Shaft for a vertical seven-stage coolant pump: 2.5 N m, 3,500 rpm, 8,000 a year. Heights are from the tank lid, up positive.

- Coupling: 12 mm bore from 19 to 38.7, 5 mm cross pin at 29.
- Face seal for a 12 mm shaft, −28.5 to 4. Its O-ring slides on from the top, past the pin's place.
- Circlip 12 × 1, underside at −34.5.
- Two-piece stop ring, 9.7 mm bore, 2 mm thick, underside at −126.5.
- Seven impellers, undersides from −151.5 to −277.5 at 21 mm pitch, and a priming screw at −318.7. All have 12.1 mm bores with two opposite tongues, 3 mm wide, reaching in to 4.9 mm radius.
- Spacers between them; the last ends at −327.7. Below it, a washer and M8 lock nut, 10.8 mm together, clamp everything against the stop ring with 4 kN.

The lower part runs in coolant.

Seal, coupling and impellers all want 12 mm, so I start from ground stainless 304 bar and leave most of that surface alone. The shaft is 379 mm long, from −341 to 38, and is turned on a long lathe.

Two milled grooves, 3.2 mm wide and down to 4.8 mm radius, drive the tongues with 0.1 mm to spare at each face. Across the remaining 9.6 mm, 2.5 N m gives only 14 MPa. Clamping counts for more: 4,000 N on the 6.2 mm thread relief is 132 MPa.

The shoulder above the M8 thread is at −324.7. The last spacer overhangs it by 3 mm, so the nut always presses on the stack and never on the shaft.

The stop ring's groove is 9.6 mm at the root and 2.1 mm wide; the circlip's is 11.5 by 1.1 mm. The pin hole is countersunk to 6.6 mm on both sides, and the top end is tapered, so that neither cuts the seal's O-ring.

CAD program (FreeCAD, mm):

```python
"""Pump shaft."""

import FreeCAD as App
import Part
from FreeCAD import Vector
import math

SEAL_Z = 4
SEAL_L = 32.5
COLLAR_L = 5
PITCH = 21
CHAMBERS = 11
STAGES = 7
STACK_Z = -60
JOURNAL = (12.02, 15.92, 11)
PLATE_T = 1
IMPELLER_DROP = 7.5
SCREW_T = 1.2
SHAFT_D, SHAFT_TOP, SHAFT_END, SPLINE_TOP, SPLINE_W, SPLINE_R = 12, 38, -341, -146, 3.2, 4.8
SPLINE_RUNOUT, OVERHANG = 12.5, 3  # the last spacer overhangs the shaft's shoulder, so that the nut always clamps the stack
SPLIT_RING = (9.7, 15, 2)
STOP_L = 6
SPACER_L = PITCH - PLATE_T
SHORT_L = PITCH - PLATE_T - JOURNAL[2]
CLIP_12 = (11.5, 1, 3.3, 1.8, 1.7, 3.4, 3.3)
CHAMBER_Z = [STACK_Z - i * PITCH for i in range(CHAMBERS)]
STAGE_Z = CHAMBER_Z[-STAGES:]
IMPELLER_Z = [z - IMPELLER_DROP for z in STAGE_Z]
SCREW_Z = IMPELLER_Z[-1] - 2 * SPACER_L - SCREW_T
THREAD_Z = SCREW_Z - SHORT_L + OVERHANG
STOP_Z, SEAL_CLIP_Z = IMPELLER_Z[0] + PITCH, SEAL_Z - SEAL_L - COLLAR_L - CLIP_12[1]
SPLIT_RING_Z = STOP_Z + STOP_L - SPLIT_RING[2]
SHAFT_GROOVES = (SPLIT_RING[0] - 0.1, SPLIT_RING[2] + 0.1, SPLIT_RING_Z - 0.1), (CLIP_12[0], CLIP_12[1] + 0.1, SEAL_CLIP_Z)  # root, width, height
COUPLING_Z = 19
CLAMP_Z = (10, 34)
PIN_D = 5
PIN_MOUTH = 6.6


def revolved(points):
    corners = [Vector(u, 0, v) for u, v in points]
    face = Part.Face(Part.makePolygon(corners + corners[:1]))
    return face.revolve(Vector(0, 0, 0), Vector(0, 0, 1), 360)


def ring(bore, outside, length, z=0):
    return revolved([(bore / 2, z), (outside / 2, z), (outside / 2, z + length), (bore / 2, z + length)])


def spline_slot(side):
    """A slot along the shaft that runs out in an arc at its top."""
    y = -SPLINE_W / 2
    outer = SPLINE_R + SPLINE_RUNOUT
    k = SPLINE_RUNOUT * math.sqrt(0.5)
    low = THREAD_Z - 1  # clear of the shoulder
    a = Vector(side * SPLINE_R, y, low)
    b = Vector(side * SPLINE_R, y, SPLINE_TOP)
    mid = Vector(side * (outer - k), y, SPLINE_TOP + k)
    c = Vector(side * outer, y, SPLINE_TOP + SPLINE_RUNOUT)
    d = Vector(side * outer, y, low)
    wire = Part.Wire([
        Part.LineSegment(a, b).toShape(),
        Part.Arc(b, mid, c).toShape(),
        Part.LineSegment(c, d).toShape(),
        Part.LineSegment(d, a).toShape(),
    ])
    return Part.Face(wire).extrude(Vector(0, SPLINE_W, 0))


r = SHAFT_D / 2
shaft = revolved([(0, SHAFT_END), (3, SHAFT_END), (4, SHAFT_END + 1), (4, THREAD_Z - 2), (3.1, THREAD_Z - 2), (3.1, THREAD_Z),
                  (r, THREAD_Z), (r, SHAFT_TOP - 2), (r - 0.7, SHAFT_TOP), (0, SHAFT_TOP)])
for root, width, z in SHAFT_GROOVES:
    shaft = shaft.cut(ring(root, SHAFT_D + 2, width, z))
for s in (1, -1):
    shaft = shaft.cut(spline_slot(s))

pin_z = COUPLING_Z + CLAMP_Z[0]
for s in (1, -1):  # the seal's O-ring passes over it
    hole = Part.makeCylinder(PIN_D / 2, r, Vector(0, 0, pin_z), Vector(0, s, 0))
    # 90 degree countersink, carried on 1 mm outside the shaft
    mouth = Part.makeCone(PIN_MOUTH / 2 + 1, PIN_D / 2, (PIN_MOUTH - PIN_D) / 2 + 1,
                          Vector(0, s * (r + 1), pin_z), Vector(0, -s, 0))
    shaft = shaft.cut(hole.fuse(mouth))

result = shaft
Part.show(result)
```
